We need the axle that joins the last gear of a small wheel drive to its wheel. Measure z along it, outward from the gearbox motor's face.

A closed wall lies at z 1.6. Bronze bushes with 4.04 bores sit at z 2.5 to 6.5 and 19.2 to 23.2. The gear, bore 3.92, occupies z 7.8 to 18.8 and must not slide inward. The wheel's bore runs from z 24.8 to 36.6 and is a 4.08 round with one flat, 3.58 across. A DIN 6799 clip for a 3.2 groove, 0.6 thick, keeps the wheel on. Nothing may pass the wheel's outer face at z 40.

Peak torque is 0.3 N m. In the worst case 13 N presses on the wheel at z 32. It turns at 95 rpm indoors, and 200,000 are needed a year.

A 4 mm steel pin is enough. The load at z 32 is 10.8 from the middle of the outer bush, so 13 N gives 140 N mm and 22 MPa in bending. Peak torque shears the flatted end with 34 MPa.

The gear needs a shoulder, and turning one from 6 mm bar would waste most of the steel. At 200,000 a year the collar is cold headed from 4 mm wire instead: 6 across, from z 6.6 to 7.8. The gear rests on its outer face, and its inner face takes inward thrust on the bush with 0.1 of play.

On a smooth pin the gear could slip. The 0.08 of squeeze in the gear's acetal boss, 7.6 across, presses with 26 MPa when new, but creep leaves about a third of that. With grease, at a friction of 0.1, a smooth fit then holds about 0.23 N m, short of the 0.3 N m peak. So a straight knurl is rolled under the gear, from z 10 to 17 and 4.15 across its crests. Its 24 ridges bite 0.115 into the boss and carry the peak with about 8 MPa on their flanks, where acetal yields at about 60. The knurl stops short of both bushes, and the gear is pressed on from the wheel's end.

A flat, 3.5 across, is milled from z 24.8 to the end. It drives the wheel, and its shoulder stops the wheel inward. The clip's groove is rolled at z 36.85, 0.65 wide. It lies outside the wheel's bore, so its thin section carries no torque. Both ends have 0.4 chamfers for entering the bushes and the wheel.

The part in CadQuery (millimetres):

```python
"""Axle."""

import cadquery as cq

WHEEL_W = 16
WHEEL_X = 110
CASE_X = 78
AXLE_D, AXLE_FLAT, AXLE_SPAN, AXLE_COLLAR, AXLE_COLLAR_D = 4, 3.5, (2.3, 38.8), (6.6, 7.8), 6
KNURL, KNURL_D, KNURL_RIDGES, KNURL_DEPTH = (10, 17), 4.15, 24, 0.2  # straight, under the gear
CLIP_GROOVE, CLIP_SLOT = 3.2, 0.65  # DIN 6799 E-clips
HUB_BOSS = (0.8, 12.6)
HUB_Z = WHEEL_X - WHEEL_W / 2 - CASE_X
CLIP_Z = HUB_Z + HUB_BOSS[1] + 0.25


def make_axle():
    (start, end), (collar, collar_top), r, groove = AXLE_SPAN, AXLE_COLLAR, AXLE_D / 2, CLIP_GROOVE / 2
    (knurl, knurl_top), crest = KNURL, KNURL_D / 2
    axle = (
        cq.Workplane("XZ")
        .polyline([
            (0, start), (r - 0.4, start), (r, start + 0.4),
            (r, collar), (AXLE_COLLAR_D / 2, collar), (AXLE_COLLAR_D / 2, collar_top), (r, collar_top),
            (r, knurl), (crest, knurl), (crest, knurl_top), (r, knurl_top),
            (r, CLIP_Z), (groove, CLIP_Z), (groove, CLIP_Z + CLIP_SLOT), (r, CLIP_Z + CLIP_SLOT),
            (r, end - 0.4), (r - 0.4, end), (0, end),
        ])
        .close()
        .revolve(360, (0, 0, 0), (0, 1, 0))
    )
    flat_z = HUB_Z + HUB_BOSS[0]
    flat = cq.Workplane("XY", origin=(0, AXLE_FLAT - r, flat_z)).box(
        2 * AXLE_D, AXLE_D, end - flat_z, centered=(True, False, False)
    )
    # V grooves between the knurl's ridges; rolling raises the crests with the steel from them
    grooves = (
        cq.Workplane("XY", origin=(0, 0, knurl))
        .polarArray(crest, 0, 360, KNURL_RIDGES)
        .polygon(4, 2 * KNURL_DEPTH)
        .extrude(knurl_top - knurl)
    )
    return axle.cut(flat).cut(grooves)


result = make_axle()
```
